With the current off, this spring holds a solenoid valve shut with about 2 N in any attitude, and it centres the lower end of the armature so that nothing rubs. Its rim bears upwards on a ledge in a 316L sleeve, between diameters of 20.6 and 22.8 mm; its hub is clamped round a 4 mm pilot between two 8 mm faces, and is held 0.25 mm above the rim when the valve is shut and 0.5 mm when it is open, with 0.8 mm of room above the rim's top face. Gas pushes the valve open with 0.53 N, the moving parts weigh 0.12 N and the solenoid pulls the shut valve with 3.9 N; the spring works in oxygen with ozone, and 1,000 are made a year.

One flat disc can both push and centre: its arms bend easily along the axis but are stiff sideways. It is cut from alloy 625 strip of spring temper, which resists ozone and can be spot-welded to the sleeve.

At 0.3 mm thick its stiffness is an estimated 8 N/mm, to be tested, so 0.25 mm of preload gives 2 N. Stiffness follows the cube of thickness:
- 0.2 mm would give 0.59 N, less than the 0.65 N of gas and weight.
- 0.4 mm would give 4.7 N, more than the solenoid's 3.9 N.

Three spiral slots, 0.8 mm wide and sweeping 230°, make the arms long within a 22.6 mm disc. They start 4.2 mm from the axis, just outside the clamped faces, and end at 10.2 mm, just inside the ledge, so the whole arm is free to bend. The 4.2 mm hole passes over the pilot.

The part in OpenSCAD (millimetres):

```openscad
// Flat spring. 8 N/mm, drawn free; the shut valve holds the hub 0.25 above the rim.

$fn = 96;

PLAY = 0.2;
PILOT_D = 4;
FOIL = 0.3;
SPRING_D = 22.6;
SLOT_W = 0.8;
SLOT_RADII = [4.6, 9.8];
SLOT_SWEEP = 230;
eps = 0.01;

hole = PILOT_D + PLAY;
inner = SLOT_RADII[0];
outer = SLOT_RADII[1];

function polar(r, angle) = r * [cos(angle), sin(angle)];

function heading(v) = atan2(v.y, v.x);

// Centre of the circle through three points
function arc_centre(p, q, r) =
    let (u = q - p, v = r - p)
    p + [v.y * (u * u) - u.y * (v * v), u.x * (v * v) - v.x * (u * u)] / (2 * cross(u, v));

// Centre of the arc from p to q whose radius at p points along the unit vector n
function tangent_centre(p, q, n) =
    let (v = q - p)
    p + n * (v * v) / (2 * (v * n));

// Points from angle a up to, but without, angle b
function arc(centre, r, a, b) =
    let (steps = ceil($fn * abs(b - a) / 360))
    [for (i = [0 : steps - 1]) centre + polar(r, a + (b - a) * i / steps)];

spiral = [for (share = [0, 0.25, 0.5, 1])
    polar(inner + (outer - inner) * share, SLOT_SWEEP * share)];

// Two tangent arcs along the spiral
c1 = arc_centre(spiral[0], spiral[1], spiral[2]);
r1 = norm(spiral[0] - c1);
c2 = tangent_centre(spiral[2], spiral[3], (c1 - spiral[2]) / r1);
r2 = norm(spiral[3] - c2);

a_start = heading(spiral[0] - c1);
a_joint = heading(spiral[2] - c1);
a_end = heading(spiral[3] - c2) + 360;

module slot() {
    w = SLOT_W / 2;
    polygon(concat(
        arc(c1, r1 + w, a_start, a_joint),
        arc(c2, r2 + w, a_joint, a_end),
        arc(spiral[3], w, a_end, a_end + 180),
        arc(c2, r2 - w, a_end, a_joint),
        arc(c1, r1 - w, a_joint, a_start),
        arc(spiral[0], w, a_start + 180, a_start + 360)
    ));
}

difference() {
    cylinder(d = SPRING_D, h = FOIL);
    translate([0, 0, -eps])
        linear_extrude(FOIL + 2 * eps) {
            circle(d = hole);
            for (i = [0 : 2])
                rotate(i * 120)
                    slot();
        }
}
```
